A machine's heavy steel bed rests on a welded tube frame at six points. This part is the seat at each point.

- Below: a frame tube, 80 mm square with a 5 mm wall and 8 mm corner radii, so its flat top is 64 mm wide. The tube can't be reached from inside.
- Above: a levelling shim of about 2 mm, then the bed, 50 mm thick. One M12 x 55 cap screw comes down through the bed; its head seats 13 mm below the bed's top.
- Load: about 1.5 kN each, and double that if the bed rocks.
- The bed must come off again without harm to the frame.
- Indoors, painted with the frame. 120 a year.

The screw has 55 - 37 - 2 = 16 mm left below the shim. The tube's 5 mm wall is too thin for an M12 thread, and no nut can be held inside it. So the seat is a 20 mm block of S235 with the thread tapped right through: 16 mm of engagement, and 4 mm of room under the screw's tip.

It is 56 mm across the tube, which leaves 4 mm of flat on each side for a fillet weld, and 70 mm along it. At 3 kN the face carries under 1 MPa, so the area is set by welding and not by load. Corners are rounded to 5 mm.

The outline is laser-cut from plate and the hole is drilled and tapped in a jig before welding. S235 welds to the frame without preparation and is painted with it.

CAD program (FreeCAD, mm):

```python
"""Bed pad."""

import FreeCAD as App
import Part
from FreeCAD import Vector

pad = 70
pad_t = 20

part = Part.makeBox(pad, pad - 14, pad_t, Vector(-pad / 2, -(pad - 14) / 2, 0))
part = part.makeFillet(5, [e for e in part.Edges if e.BoundBox.ZLength > pad_t / 2])
part = part.cut(Part.makeCylinder(12 / 2, pad_t))

result = part
Part.show(result)
```
